Design the ring round a robot's shoulder gearbox; 300 a year. It clamps the gearbox into its housing, holds a shaft seal and carries the arm's end stops.

Datum: shoulder axis and the flange's front face; seen from the housing's side, up is 90° and the level arm points to 180°. The flange is 145 mm across, in a 150 mm recess, and stands 0.2 mm proud. Eight M5 screws sit on a 135 mm circle from 0°. Two 6 mm dowels, at 22.5° and 202.5° on 133 mm, come through from the housing; they are ISO 2338, unhardened, and cross the 8 mm thick flange in 6.2 mm holes. The seal is 80 x 100 x 7 mm.

The arm's hub is 80 mm round, with a 20 mm wide web 14.8 to 47.8 mm in front of the face; beyond that it is wider. Buffers, 30 mm across and 20 mm long with M8 studs, must meet the web 57 mm from the axis, at 42.5° up and 85.5° down. A crash brings 14.4 kN. A 6 mm setting pin enters 56 mm out, at 180°.

A crash puts 14,400 x 0.057 = 820 Nm on the ring, so its hold on the housing comes first. Over 133 mm that puts 6.2 kN on each dowel. The 14.4 kN also push the ring sideways, with 7.2 kN to a dowel. At the worse dowel the two lie 63° apart and make 11.4 kN; the screws' grip is not counted. On 9.5 mm of its length that presses the hole with 200 MPa, which 6061-T6 bears, as it yields at 276 MPa. Both holes are round, 6.02 mm, and reamed, so that the dowels share the load.

The flange has to hold the dowels too. In its 6.2 mm holes one is free over 8 mm and is bent by 11.4 kN x 4 mm = 46 Nm, which is 2,150 MPa in 6 mm steel; even a hardened dowel yields at less. So the gearbox's maker is asked to ream the flange's two dowel holes to 6.02 mm instead, at the ring's pitch, so that the dowels are only sheared. That shear is 404 MPa, at which an unhardened dowel yields. So the housing's designer is asked for hardened dowels of the same size, ISO 8734, which bear about twice that. The ring's own holes suit both changes, and it needs both before it is made: with only one of them a crash still spoils the dowels, and as yet there is neither.

The ring is turned from tube, 149 mm outside and 10 mm thick. A skirt 3 mm deep fits over the flange's rim and centres the seal, whose seat is 100 mm. Beyond it the bore is 82 mm, 1 mm clear of the hub.

The blank is 45 mm high in front of the flange. Milling takes it down to 10 mm except for two lugs, so stops and ring are one piece. The lugs' faces stand 30 mm from the arm's centre line at contact: half the web plus a buffer. One screw passes through each lug. The ring ends 2.8 mm short of the hub's wide part.

The part in CadQuery (millimetres):

```python
"""Seal ring. Piloted and dowelled, it clamps the gearbox and holds its seal; two lugs carry the buffers that the arm's hub meets."""

import math
import cadquery as cq

ARM_UP, ARM_DOWN, OVERRUN = 42, 85, 0.5  # the workspace, 800 across and 600 to 850 under the shoulders, takes 41.4 up and 73 down
CLEAR = {3: 3.4, 4: 4.5, 5: 5.5, 6: 6.6, 8: 9, 10: 11, 12: 13.5}
LEAD = 0.5  # lead-in chamfer


def polar(r, angle):
    return r * math.cos(math.radians(angle)), r * math.sin(math.radians(angle))


def circle_of(r, count, first=0):
    return [polar(r, first + 360 * k / count) for k in range(count)]


def turned_by(points, angle):
    c, s = polar(1, angle)
    return [(x * c - y * s, x * s + y * c) for x, y in points]


GEAR_FLANGE = 145
GEAR_SCREWS = circle_of(67.5, 8)
GEAR_DOWELS, GEAR_DOWEL = circle_of(66.5, 2, 22.5), (6, 28)  # to be hardened; through ring and flange into the housing: they keep the arm's zero, and must take a crash
GEAR_DOWEL_SLIP = GEAR_DOWEL[0] + 0.02  # reamed; the flange's holes are to be the same
RING_D, RING_T, RING_BORE, RING_HEAD, RING_SINK = 149, 10, 82, 10, 5
RING_SKIRT = 3
LIP_SEAL = (80, 100, 7)  # DIN 3760
HUB_WEB = 20
BUFFER_L = 20
BUFFER_STUD = (8, 10)
BUFFER_LEVER = 57
STOP_H, STOP_FROM, STOP_FACE = 35, 12, HUB_WEB / 2 + BUFFER_L  # the ring's two lugs: height, and where they begin along and beside the arm
STOP_SIDES = [(-ARM_UP - OVERRUN, 1), (ARM_DOWN + OVERRUN, -1)]  # the arm's angle as it touches, and its side that does
ZERO_HOLE = (-56, 0)
ZERO_PIN = 6


def holes(points, z, d, depth):
    """Cutters for round holes from height z; a negative depth goes down."""
    return cq.Workplane("XY", origin=(0, 0, z)).pushPoints(points).circle(d / 2).extrude(depth)


STOP_TOP = -RING_T - STOP_H
RING_OUTSIDE = [(RING_D / 2 - 1, STOP_TOP), (RING_D / 2, STOP_TOP + 1), (RING_D / 2, RING_SKIRT - LEAD), (RING_D / 2 - LEAD, RING_SKIRT)]
RING_INSIDE = [(GEAR_FLANGE / 2 + LEAD, RING_SKIRT), (GEAR_FLANGE / 2, RING_SKIRT - LEAD), (GEAR_FLANGE / 2, 0), (LIP_SEAL[1] / 2 + LEAD, 0), (LIP_SEAL[1] / 2, -LEAD),
               (LIP_SEAL[1] / 2, -LIP_SEAL[2] - 0.5), (RING_BORE / 2, -LIP_SEAL[2] - 0.5), (RING_BORE / 2, STOP_TOP)]
STOP_LUGS = [turned_by([(-x, s * y) for x, y in ((STOP_FROM, STOP_FACE), (RING_D, STOP_FACE), (RING_D, RING_D), (STOP_FROM, RING_D))], a) for a, s in STOP_SIDES]
LUG_SCREWS = [GEAR_SCREWS[2], GEAR_SCREWS[7]]  # one goes through each lug, close behind its buffer
RING_SCREWS = [at for at in GEAR_SCREWS if at not in LUG_SCREWS]

around_lugs = cq.Workplane("XY", origin=(0, 0, STOP_TOP)).circle(RING_D / 2 + 1).extrude(STOP_H)
for lug in STOP_LUGS:
    around_lugs = around_lugs.cut(cq.Workplane("XY", origin=(0, 0, STOP_TOP)).polyline(lug).close().extrude(STOP_H))

ring = (
    cq.Workplane("XZ")
    .polyline(RING_OUTSIDE + RING_INSIDE)
    .close()
    .revolve(360, (0, 0), (0, 1))
    .cut(around_lugs)
    .cut(holes(GEAR_SCREWS, 0, CLEAR[5], STOP_TOP))
    .cut(holes(RING_SCREWS, -RING_T, RING_HEAD, RING_SINK))
    .cut(holes(LUG_SCREWS, STOP_TOP, RING_HEAD, RING_SINK))
)

for a, s in STOP_SIDES:
    (x, y), (nx, ny) = turned_by([(-BUFFER_LEVER, s * STOP_FACE), (0, -s)], a)
    face = cq.Plane(origin=(x, y, STOP_TOP + STOP_H / 2), xDir=(0, 0, 1), normal=(nx, ny, 0))
    ring = ring.cut(cq.Workplane(face).circle(BUFFER_STUD[0] / 2).extrude(-25))

ring = ring.cut(holes([ZERO_HOLE], 0, ZERO_PIN, -RING_T)).cut(holes(GEAR_DOWELS, 0, GEAR_DOWEL_SLIP, -RING_T))

result = ring
```
